Cable clips and a cable plate on a robot have to stand off from the parts behind them. One spacer is to serve every place.

- Distance to bridge: 87 mm, face to face.
- At three places an M10 screw passes through it and clamps a 10 mm steel plate; allow 50 kN of clamping force.
- At the other three an M8 screw clamps the foot of a cable or hose clip, 22 mm wide.
- The cables' pull is small beside the clamping force.
- Most of them stand in the open, in dusty air.
- Needed: 1,800 a year.

The spacer is a length of thick-walled S235 tube, sawn to 87 mm. Tumbling takes off the burrs, and powder coating keeps off rust.

The 11 mm bore clears the M10 screw, and the M8 passes as well, so one piece serves all six places. The outside is 25 mm, which supports the clip's foot across its full 22 mm width. The ring between bore and outside has 396 mm², so 50 kN presses it with 126 MPa, about half the yield strength of S235.

It has no shoulder or thread: the screw holds it in place, and either end can go first.

CAD program (CadQuery, mm):

```python
"""Plate spacer."""

import cadquery as cq

BLOCK_Y = (-158, 150)
CABLE_PLATE_Y = -303
BRACKET_RIB = 58
SPACER = (25, 11)
SPACER_L = BLOCK_Y[0] - BRACKET_RIB - CABLE_PLATE_Y

result = (
    cq.Workplane("XY")
    .circle(SPACER[0] / 2)
    .circle(SPACER[1] / 2)
    .extrude(SPACER_L)
)
```
